Job: hold a small gearmotor above a plate, shaft down, so that its pulley can drive a toothed belt for a robot's bay door. The belt must be tensioned at assembly.

Everything is measured from the motor shaft. The motor's mounting face is 35 mm above the plate. It takes M3 button-head screws (ISO 7380, heads 1.65 mm high) from below at (±9, -9) and (±9, 24); its shaft is 6 mm. The pulley, 23 mm across its rims, occupies the height from 10 to 31 mm. The belt leaves toward -y to a larger pulley 111 mm away and spreads by about 10 degrees on each side. The plate has M4 threads at (±39, -7) and (±39, 21).

Belt pull reaches 58 N. The space is dry, and 200 are needed yearly.

The pulley hangs between motor and plate, and the belt leaves from one side, so I need a bridge that is open at its ends. A hat shape does this in one piece: 2 mm DC01 steel, laser cut, with four bends, then powder coated.

The side walls are centred at x = ±25. That leaves 48 mm inside for the 23 mm pulley, and the spreading belt passes out without touching. The bridge is 52 mm long, from y = -19 to 33, so it supports all four motor screws. Its top face is 35 mm above the plate. That leaves 2 mm between the sheet and the pulley, where the two screw heads at y = -9 reach over the pulley's rim: button heads clear it by 0.35 mm, but 3 mm cap heads would jam it.

Feet reach out to x = ±48, where the screws can be reached from above beside the motor. Their slots run along the belt and allow 3 mm of movement each way for tensioning. A 9 mm hole clears the turning shaft. The belt pulls along the side walls, their stiff direction.

The part in CadQuery (millimetres):

```python
"""Motor bracket. Around the motor's shaft; the slots tension the belt."""

import cadquery as cq

SHEET = 2
PLATE_T = 5
TOP_Z = 845
TOP_TOP = TOP_Z + PLATE_T
MOTOR_Z = 885
MOTOR_SHAFT_D = 6
CLEAR = {3: 3.4, 4: 4.5, 5: 5.5, 6: 6.6}  # ISO 273 medium


def four(x, y, at=(0, 0)):
    return [(at[0] + i * x, at[1] + j * y) for j in (-1, 1) for i in (1, -1)]


def pair(x, y):
    return [(x, y), (-x, y)]


MOTOR_BOLTS, MOTOR_FEET = pair(9, -9) + pair(9, 24), four(39, 14, (0, 7))

x, edge, foot, top = 25, 48, SHEET / 2, MOTOR_Z - TOP_TOP - SHEET / 2
outer, inner = x + SHEET / 2, x - SHEET / 2

# The folded sheet, with square corners
part = (
    cq.Workplane("XZ", origin=(0, 7, 0))
    .polyline([
        (-edge, SHEET), (-outer, SHEET), (-outer, top + SHEET / 2),
        (outer, top + SHEET / 2), (outer, SHEET), (edge, SHEET),
        (edge, 0), (inner, 0), (inner, top - SHEET / 2),
        (-inner, top - SHEET / 2), (-inner, 0), (-edge, 0),
    ])
    .close()
    .extrude(26, both=True)
)

# Bends of inside radius SHEET
part = (
    part.edges("|Y")
    .filter(lambda e: abs(e.Center().x) < edge - 1 and foot < e.Center().z < top)
    .fillet(SHEET)
)
part = (
    part.edges("|Y")
    .edges("<Z or >Z")
    .filter(lambda e: abs(e.Center().x) < edge - 1)
    .fillet(2 * SHEET)
)

# Motor bolts and shaft
part = (
    part.copyWorkplane(cq.Workplane("XY", origin=(0, 0, top + SHEET / 2)))
    .pushPoints(MOTOR_BOLTS)
    .hole(CLEAR[3])
    .pushPoints([(0, 0)])
    .hole(MOTOR_SHAFT_D + 3)
)

# Belt tension slots
part = (
    part.copyWorkplane(cq.Workplane("XY"))
    .pushPoints(MOTOR_FEET)
    .slot2D(6 + CLEAR[4], CLEAR[4], 90)
    .cutBlind(SHEET)
)

result = part
```
